Wipes and paper dropped in a biosafety cabinet must not be drawn up its rear air duct into the blower, so 2,000 removable guards a year are needed across the duct's foot. The duct lies behind the work zone's rear wall, whose lower edge is 73.5 mm above the pan's floor; the cabinet's back is 98.5 mm behind that wall's front face, and up to 1400 m³/h passes under the edge. Three M5 studs point forward from the wall at the middle and 400 mm to each side, 81.5 mm above the floor; tray supports stand 2.5 mm in front of the wall and return slots begin 103.5 mm above the floor, while the guard goes in from the front between side walls 1178 mm apart that meet the rear wall in 6 mm coves and end level with it. Below them the space widens to the cabinet's sides, 1197 mm apart, and the gap between each 1.5 mm side wall and the cabinet's side is open at its foot and leads back into the duct. The guard is splashed and disinfected.

A slotted sheet that slopes from the wall's foot down to the back of the pan, with a rubber strip at each end, closes the duct and offers more area than a vertical screen under the edge. It is 1.5 mm 304, laser cut, bent once and brushed before the strips are riveted on.

- **Slope:** 115 mm long, it falls 69 mm over 92 mm and ends 6.5 mm short of the cabinet's back.
- **Slots:** 192 slots of 46 × 8 mm, with 4 mm webs, open 0.068 m². Even if all the air came this way, it would pass at 0.389 / 0.068 = 5.7 m/s, a dynamic pressure of only 20 Pa.
- **Flange:** 18 mm high, it lies on the wall's front face over the three studs. Its 1.5 mm thickness leaves 1 mm to the tray supports, and its top stays below the return slots.
- **Width:** 1174 mm passes between the side walls with 2 mm on each side. The flange is cut back to 1164 mm, clear of the coves. Below the side walls, though, the steel alone leaves (1197 − 1174) / 2 = 11.5 mm open at each end of the slope, wider than a slot, and a wipe can be drawn through. Each end therefore has a strip of 1 mm EPDM, 110 × 23 mm, riveted on top of the 13 mm margin beside the slots. 12 mm of it lies on the steel and 11 mm stands out, to 0.5 mm from the cabinet's side: it bends on the way in between the walls and springs out below them. Three 3.2 mm stainless blind rivets hold each strip, 45 mm apart and 6 mm from the sheet's edge, with 9.5 mm heads on the rubber so that they don't pull through. A wipe can also pass round the guard, through the gap outside each side wall: it is (1197 − 1178) / 2 − 1.5 = 8 mm wide, like a slot, but runs the wall's whole length without a web. Two 10 mm cords of closed-cell neoprene sponge, as long as the side walls, therefore come with each guard. Before it goes in, one is pressed into each gap, flush with the wall's foot, from the front to the rear wall, and its 2 mm of squeeze holds it there; the air then still has the guard's slots.

The model, in build123d, is of the steel sheet, with the holes for the strips' rivets:

```python
"""Paper catch. Slopes across the foot of the rear duct, and keeps wipes out of the blower.

y runs from the cabinet's outer back face and z from the pan's underside, each 1.5 mm beyond the face that the brief measures from.
"""

from itertools import pairwise
from build123d import *

T = 1.5
M5 = 5.5
SIDES = (-1, 1)  # left, right
DEPTH = 775
ZONE, LINER_Y, LINER_LOW, COVE = 589, -100, 75, 6  # ZONE: half the work zone's width
WORK = 97
SCREEN_X, SCREEN_LINE = 587, ((-8, 4), (LINER_Y, LINER_LOW - 2), (LINER_Y, 91))  # paper catch: y, z
SCREEN_SLOT, SCREEN_PITCH, SCREEN_COUNT, SCREEN_STUDS = (46, 8), (12, 50), (96, 2), [(x, 83) for x in (-400, 0, 400)]
RIVET, RIVET_PITCH, RIVET_COUNT = 3.3, (1162, 45), (2, 3)  # they hold an EPDM strip, 110 x 23 x 1, on top of each end of the slope
CUT = Mode.SUBTRACT


def folded(*points, t=T, r=None):
    """Sketches the section of a folded sheet. It lies left of the line through the points; r: inside radii."""
    line = [Vector(p) for p in points]
    left = [(b - a).normalized().rotate(Axis.Z, 90) for a, b in pairwise(line)]
    other = [p + (m + n) * (t / (1 + m.dot(n))) for p, m, n in zip(line, left[:1] + left, left + left[-1:])]
    with BuildSketch() as section:
        Polygon(*line, *other[::-1], align=None)
        for k, radius in enumerate(r or [t] * (len(line) - 2), 1):
            corners = (other[k], line[k]) if left[k - 1].cross(left[k]).Z > 0 else (line[k], other[k])
            for corner, size in zip(corners, (radius, radius + t)):
                fillet(section.vertices().sort_by_distance(corner)[0], size)
    add(section.sketch)


def patch(x0, y0, x1, y1, mode=Mode.ADD):
    """Sketches a rectangle between two corners."""
    with Locations(((x0 + x1) / 2, (y0 + y1) / 2)):
        Rectangle(abs(x1 - x0), abs(y1 - y0), mode=mode)


def circles(d, places, mode=Mode.ADD):
    with Locations(*places):
        Circle(d / 2, mode=mode)


low, high = (Vector(0, *p) for p in SCREEN_LINE[:2])
with BuildPart() as catch:
    with BuildSketch(Plane.YZ):
        folded(*SCREEN_LINE)
    extrude(amount=SCREEN_X, both=True)
    with BuildSketch(Plane.XZ):
        circles(M5, SCREEN_STUDS)
        for s in SIDES:  # clears the liner's coves
            patch(s * (ZONE - COVE - 1), LINER_LOW - 0.5, s * ZONE, WORK)
    extrude(amount=DEPTH, mode=CUT)
    with BuildSketch(Plane((low + high) / 2, (1, 0, 0), (high - low).cross(Vector(1, 0)))):
        with GridLocations(*SCREEN_PITCH, *SCREEN_COUNT):
            SlotOverall(*SCREEN_SLOT, rotation=90)
        with GridLocations(*RIVET_PITCH, *RIVET_COUNT):
            Circle(RIVET / 2)
    extrude(amount=2 * T, both=True, mode=CUT)

result = catch.part
```
